This is the upper body of a four-armed toy aircraft, 30,000 a year, which must take a bump into a wall without cracking and weigh little. From z = 0 at its rim, the rotor axes stand on the diagonals 185.3 mm from the middle, and the rim rests there on flat decks; through each arm's tip rise an 8.7 mm bearing tube on the axis, a 14.8 mm motor cap 18.75 mm inboard, a 4.2 mm post 38 mm inboard and a 1.4 mm web running outward, and a 9.2 mm wide tab of the cap, its underside at z = 16, reaches 41.8 mm inboard to hold the canopy down. It covers electronics 34 mm high in the central 50 mm and a 5 mm square tube with wires along each arm, lets a 34 mm wide battery with its top at up to z = 0.75 pass at the rear, and stays below z = 30 within 95 mm of each rotor axis.

A body that must give rather than crack, and weigh little, suits foam, pressed as a weighed charge in a shut mould. That asks for draft and no undercuts, so the canopy is an open shell parted at its rim.

Walls are 3.1 mm at the rim and 3.2 mm over the crown, which rises to 46 mm and clears the electronics. The arms' roofs are thicker, up to 7 mm, because a scoop and three chevron steps are sunk into them and still leave over 3 mm. Each tip has a keyhole opening for tube and motor, with a 2.8 mm slit for the web. The recess for the tab has its floor at z = 16.4, so the tab squeezes the foam by 0.4 mm and holds it without play. A rib across each arm, with an 8.5 mm notch, guides tube and wires. The rim arches 2.2 mm at front and rear, which lets the battery through.

CAD program (FreeCAD, mm):

```python
"""Canopy."""

import math
import FreeCAD as App
import Part
from FreeCAD import Vector

HUB_PITCH = 262  # between neighbouring rotors
REACH = HUB_PITCH / math.sqrt(2)  # middle to rotor axis
ARMS = {"front right": (45, 103, 1), "front left": (135, 211, -1), "rear left": (225, 293, 1), "rear right": (315, 17, -1)}
DRAFT = 1
BOSS_D = 4
CANOPY_ROWS = [
    (-3, 58, 40, 2, 34, 3.2),
    (20, 55, 40, 2, 31, 3.2),
    (34, 50, 39, 1.9, 27, 3.3),
    (42, 43, 39, 2, 24.5, 3.5),
    (50, 38.5, 38, 2.1, 22, 4),
    (60, 35, 36, 2.2, 17, 5.6),
    (72, 32, 33, 2.2, 8, 7),
    (90, 28, 28, 2.2, 0, 5.6),
    (105, 24.5, 24.5, 2.2, 0, 5.5),
    (120, 21.5, 22, 2.3, 0, 5.5),
    (135, 20, 20, 2.3, 0, 5),
    (150, 19, 19, 2.3, 0, 5.8),
    (165, 19, 19, 2.4, 0, 3.8),
    (180, 19.5, 19, 2.4, 0, 3.5),
    (REACH, 19.5, 19, 2.4, 0, 3.5),
]
FOAM_WALL = 3.1  # at the rim
CROWN_TOP, CROWN_R, CROWN_SLOPE, CROWN_BLEND, CROWN_FADE = 46, 190, 1.8, 1.2, 12  # a shallow dome with steep flanks, which sink into the arm above its rim
FOAM_DRAFT = 2
GILLS = [(92, 75, 20), (107, 93, 16), (120, 109, 12)]  # chevrons: their point, their ends, half their span
GILL_DEPTH, GILL_RAMP = 2.2, 4.5
SCOOP_FROM, SCOOP_TO, SCOOP_W, SCOOP_DEPTH = 56, 70, (20, 16), 3.6
FOAM_RIB_X, FOAM_RIB_T, FOAM_NOTCH = 137, 3.4, (8.5, 8.5)  # a notched rib across each arm guides boom and leads
WELL_OUTLINE, WELL_CORNER_R = [(6.5, 3.5), (0, 8.5), (-22, 8.8), (-27.5, 4.6), (-34, 4.6)], 2  # half the opening round rotor shaft and motor
SLIT_W, RECESS_W = 2.8, 10
ARCH_W, ARCH_H = 44, 2.2  # the rim arches over the battery at either end
MODULE = 0.5
PINION_TEETH = 11
GEAR_TEETH = 64
MOTOR_X = -MODULE * (PINION_TEETH + GEAR_TEETH) / 2  # the motor stands inboard of the rotor
RING_R = 21
CAP_SCREW_X, CAP_SEAT = -38, 16  # a post on the boom's socket takes the cap's screw
CAP_TOP = 27.5
TAB_END = -41.8
FOAM_SQUEEZE = 0.4


def lean(height, angle=DRAFT):
    return abs(height) * math.tan(math.radians(angle))


def polar(r, angle):
    return r * math.cos(math.radians(angle)), r * math.sin(math.radians(angle))


def polygon(points):
    """A closed wire through these points."""
    corners = [Vector(*p) for p in points]
    return Part.makePolygon(corners + corners[:1])


def block(size, z0, z1, at=(0, 0), draft=0):
    """A rectangular block that has this size at z0 and tapers toward z1."""
    outlines = []
    for z, inset in ((z0, 0), (z1, math.copysign(lean(z1 - z0, abs(draft)), draft))):
        dx, dy = size[0] / 2 - inset, size[1] / 2 - inset
        outlines.append(polygon([(at[0] + sx * dx, at[1] + sy * dy, z) for sx, sy in ((-1, -1), (1, -1), (1, 1), (-1, 1))]))
    return Part.makeLoft(outlines, True, True)


def count_up_to(values, x):
    """How many of these rising values are no higher than x."""
    return sum(1 for v in values if v <= x)


def row_at(rows, x):
    """A table's sizes at x, on curves that pass through its rows and never overshoot them."""
    rates = [[(v - u) / (b[0] - a[0]) for u, v in zip(a, b)] for a, b in zip(rows, rows[1:])]
    slopes = [rates[0], *([2 * p * q / (p + q) if p * q > 0 else 0 for p, q in zip(a, b)] for a, b in zip(rates, rates[1:])), rates[-1]]
    k = min(max(count_up_to([row[0] for row in rows], x) - 1, 0), len(rows) - 2)
    h = rows[k + 1][0] - rows[k][0]
    t = (x - rows[k][0]) / h
    return [(1 + 2 * t) * (1 - t) ** 2 * a + t * (1 - t) ** 2 * h * p + t * t * (3 - 2 * t) * b + t * t * (t - 1) * h * q for a, b, p, q in zip(rows[k], rows[k + 1], slopes[k], slopes[k + 1])][1:]


def blend(a, b):
    """The higher of two heights, with a fillet where they meet."""
    return max(a, b) + max(3 * CROWN_BLEND - abs(a - b), 0) ** 3 / (54 * CROWN_BLEND**2)


def half_section(x, inside=False, steps=24):
    """Points (y, z) across an arm at x, from its lower edge to its ridge: on the skin, or on the wall's inner face."""
    half, height, n, crown, roof = row_at(CANOPY_ROWS, x)
    flare = math.hypot(1, row_at(CANOPY_ROWS, x + 1)[0] - half)
    wall, roof = (FOAM_WALL * flare, roof) if inside else (0, 0)
    points = []
    for k in range(steps + 1):
        c, s = (abs(v) for v in polar(1, 90 * k / steps))
        u, v = (w / (c**n + s**n) ** (1 / n) for w in (c, s))
        z = (height - roof) * v
        y = (half - wall - lean(z, FOAM_DRAFT)) * u
        dome = CROWN_TOP - roof - (x * x + y * y) / (2 * CROWN_R) - CROWN_FADE * (1 - v) ** 3
        points.append((y, blend(z, dome - CROWN_SLOPE * blend(y - crown + 0.6 * wall, 0)) if k else 0))
    return points


def skin_height(x, y):
    points = half_section(x, steps=90)[::-1]
    k = max(count_up_to([p[0] for p in points], abs(y)), 1)
    (y0, z0), (y1, z1) = points[k - 1], points[k]
    return z0 + (z1 - z0) * (abs(y) - y0) / (y1 - y0)


def arm_section(x, inside):
    """The curve over an arm at x, from rim to rim."""
    half = half_section(x, inside)
    points = [Vector(x, y, z) for y, z in half] + [Vector(x, -y, z) for y, z in half[-2::-1]]
    curve = Part.BSplineCurve()
    curve.interpolate(Points=points, Parameters=[float(k) for k in range(len(points))])
    return curve


def arm_body(inside=False, count=40):
    """One arm of the canopy along x, solid, with its round nose and mitred at the waist; or the room in it."""
    start = CANOPY_ROWS[0][0]
    curves = [arm_section(start + (REACH - start) * k / count, inside) for k in range(count + 1)]
    sections = [Part.Wire([c.toShape(), Part.makeLine(c.EndPoint, c.StartPoint)]) for c in curves]
    faces = Part.makeLoft(sections, True, False, False, 8).Faces

    # a truly flat underside
    faces.sort(key=lambda f: f.CenterOfMass.z)
    rim = [e.Curve.toShape(e.FirstParameter, e.LastParameter) for e in faces[0].Edges]
    faces[0] = Part.Face(Part.Wire(Part.sortEdges(rim)[0]))
    hull = Part.Compound(faces)
    hull.sewShape()
    body = Part.Solid(hull.Shells[0])

    # half the last section turns into the nose
    last = curves[-1]
    middle = last.LastParameter / 2
    foot, ridge = Vector(REACH, 0, 0), Vector(REACH, 0, last.value(middle).z)
    profile = Part.Wire([last.toShape(middle, last.LastParameter), Part.makeLine(last.EndPoint, foot), Part.makeLine(foot, ridge)])
    nose = Part.Face(profile).revolve(foot, Vector(0, 0, 1), 180)
    body = body.fuse(nose).removeSplitter()

    far = 2 * REACH
    mitre = Part.Face(polygon([(0, 0, -10), (far, -far, -10), (far, far, -10)])).extrude(Vector(0, 0, CROWN_TOP + 30))
    return body.common(mitre)


def gill(point, end, span):
    """A chevron step, steep toward the middle and running out toward the tip."""
    sections = []
    for share, depth in ((-1, -0.2), (-0.6, 0.9), (0, 1), (0.6, 0.9), (1, -0.2)):
        x, y = point + (end - point) * abs(share), span * share
        floor = skin_height(x, y) - GILL_DEPTH * depth
        ramp = (skin_height(x + GILL_RAMP, y) - skin_height(x, y) + GILL_DEPTH) / GILL_RAMP
        sections.append(polygon([(x, y, floor), (x + 2 * GILL_RAMP, y, floor + 2 * GILL_RAMP * ramp), (x + 2 * GILL_RAMP, y, floor + 8), (x - 4, y, floor + 8)]))
    return Part.makeLoft(sections, True, True)


def scoop():
    """A ramp that sinks into the arm's root and ends at a low wall."""
    ends = ((SCOOP_FROM, SCOOP_W[0] / 2, 0.3), (SCOOP_TO, SCOOP_W[1] / 2, -SCOOP_DEPTH))
    floor = [(x, side * half, skin_height(x, 0) + sunk) for side, order in ((1, ends), (-1, ends[::-1])) for x, half, sunk in order]
    mouth = [(x + (1 if x == SCOOP_TO else -1), y + math.copysign(1, y), z + 8) for x, y, z in floor]
    return Part.makeLoft([polygon(floor), polygon(mouth)], True, True)


def well_wire(z, grow=0):
    """The well's outline with round corners at height z, grown outward."""
    corners = [Vector(x, y, z) for x, y in WELL_OUTLINE + [(x, -y) for x, y in WELL_OUTLINE[::-1]]]
    arcs = []
    for k, corner in enumerate(corners):
        u = (corners[k - 1] - corner).normalize()
        v = (corners[(k + 1) % len(corners)] - corner).normalize()
        inward = (u + v).normalize()
        half_angle = u.getAngle(v) / 2
        centre = corner + inward * (WELL_CORNER_R / math.sin(half_angle))
        run = WELL_CORNER_R / math.tan(half_angle)
        convex = v.cross(u).z > 0
        scale = (WELL_CORNER_R + (grow if convex else -grow)) / WELL_CORNER_R
        arcs.append([centre + (p - centre) * scale for p in (corner + u * run, centre - inward * WELL_CORNER_R, corner + v * run)])
    edges = []
    for arc, following in zip(arcs, arcs[1:] + arcs[:1]):
        edges += [Part.Arc(*arc).toShape(), Part.makeLine(arc[2], following[0])]
    return Part.Wire(edges)


def motor_well():
    """The keyhole through an arm's tip, about the rotor axis, with the slit in the nose and the recess for the cap's tab."""
    floor = CAP_SEAT + FOAM_SQUEEZE
    well = Part.makeLoft([well_wire(-1), well_wire(CAP_TOP - 1, lean(CAP_TOP))], True, True)
    slots = []
    for x0, x1, width, z in ((0, RING_R + 2, SLIT_W, -1), (CAP_SCREW_X - BOSS_D / 2 - 0.4, MOTOR_X, BOSS_D + 0.8, -1), (TAB_END - 0.4, MOTOR_X, RECESS_W, floor)):
        slots.append(block((x1 - x0, width), z, CAP_TOP - 1, ((x0 + x1) / 2, 0), -DRAFT))
    return well.multiFuse(slots).removeSplitter()


def four_arms(arm):
    arms = [arm.rotated(Vector(0, 0, 0), Vector(0, 0, 1), 45 + 360 / len(ARMS) * k) for k in range(len(ARMS))]
    return arms[0].multiFuse(arms[1:]).removeSplitter()


def arm_skin():
    """An arm with its scoop, gills and motor well."""
    arm = arm_body().cut([scoop(), *(gill(*sizes) for sizes in GILLS)])
    return arm.cut(motor_well().translated(Vector(REACH, 0, 0)))


def arm_room():
    """What is hollow under an arm, less its notched rib."""
    rib = block((FOAM_RIB_T, 50), 0, CAP_TOP, (FOAM_RIB_X, 0), -FOAM_DRAFT)
    rib = rib.cut(block((20, FOAM_NOTCH[0]), 0, FOAM_NOTCH[1], (FOAM_RIB_X, 0), FOAM_DRAFT))
    return arm_body(inside=True).cut(rib)


def rim_arch(far=REACH):
    """The way of the battery under the rim."""
    left, right = Vector(-ARCH_W / 2, -far, 0), Vector(ARCH_W / 2, -far, 0)
    down = Vector(0, 0, -1)
    arc = Part.Arc(left, Vector(0, -far, ARCH_H), right).toShape()
    base = Part.makePolygon([right, right + down, left + down, left])
    return Part.Face(Part.Wire([arc, *base.Edges])).extrude(Vector(0, 2 * far, 0))


arm = arm_skin().cut(arm_room())
canopy = four_arms(arm).cut(rim_arch())

result = canopy
Part.show(result)
```
